This is the floor of a jaw crusher's rear beam, and the way on which its toggle block is adjusted. It slopes 30 degrees down to the front, between side walls 1000 mm apart. Distances run along the slope from the upright face that takes the block's shims.

- Block: 997 mm wide and 300 mm long. Its back stands 0 to 60 mm ahead.
- Behind the shim face a box beam stands on this part. Its back plate ends 420 mm behind.
- The toggle pushes the beam back with 1.83 MN. Levers give this part 1.83 × 65 / 215 = 0.55 MN, to be passed into the side walls.
- The block presses down with up to 0.66 MN, of which 0.41 MN comes from wedges 36 mm from the walls.
- A spring bracket, 320 mm wide, hangs below, 273 to 319 mm ahead.
- The block is cast steel, all other neighbours are S355. Dust and rain.
- 40 a year.

One plate serves as beam floor and sliding way, so the block and the face it is shimmed against stay in line. It is flame cut from 50 mm S355, 775 mm long.

Behind the shim face it works as a web of the box beam. Each side wall takes half of 0.55 MN over 420 × 50 mm, which is 13 MPa in shear. The plate runs 15 mm past the back plate, to leave a ledge for that plate's outer weld.

Ahead of the shim face, 340 mm is milled 5 mm deep after welding, in one set-up with that face. Block and shims then seat squarely. At its furthest setting the block overhangs by 20 mm.

The block clears the walls by only 1.5 mm a side, so weld beads can't stand in the corners. The way's side edges are bevelled for groove welds, which are milled flush and still 20 mm deep. The wedges press close to the walls, so they hardly bend the plate.

CAD program (OpenSCAD, mm):

```openscad
// Beam bed. Its way is groove welded to the side walls, and milled square to the face that takes the shims.
// It is drawn flat: y runs down the slope from the rear edge, so that face stands at y = 435; z = 0 is the underside.
// BED_X and THRUST_X are counted down the slope from the toggle's rear end.

$fn = 96;

INSIDE = 500;
SKIM = 5;                                   // milled off the seating faces after welding
WELD_BEVEL = 20;                            // for groove welds that are milled flush with those faces
BED_T = 50;
BED_X = [-765, 10];
THRUST_X = -330;
eps = 0.01;

// A rectangular plate, centred across its width.
module cross_plate(height, thickness, width = 2 * INSIDE) {
    translate([-width / 2, 0, 0])
        cube([width, height, thickness]);
}

// The milled seat and the weld bevels along both its sides, in the x-z plane.
module seat_section() {
    seat = BED_T - SKIM;
    polygon([
        [-INSIDE - eps, seat - WELD_BEVEL - eps],
        [-INSIDE + WELD_BEVEL, seat],
        [INSIDE - WELD_BEVEL, seat],
        [INSIDE + eps, seat - WELD_BEVEL - eps],
        [INSIDE + eps, BED_T + eps],
        [-INSIDE - eps, BED_T + eps]
    ]);
}

difference() {
    cross_plate(BED_X[1] - BED_X[0], BED_T);
    translate([0, BED_X[1] - BED_X[0] + eps, 0])
        rotate([90, 0, 0])
            linear_extrude(height = BED_X[1] - THRUST_X + eps)
                seat_section();
}
```
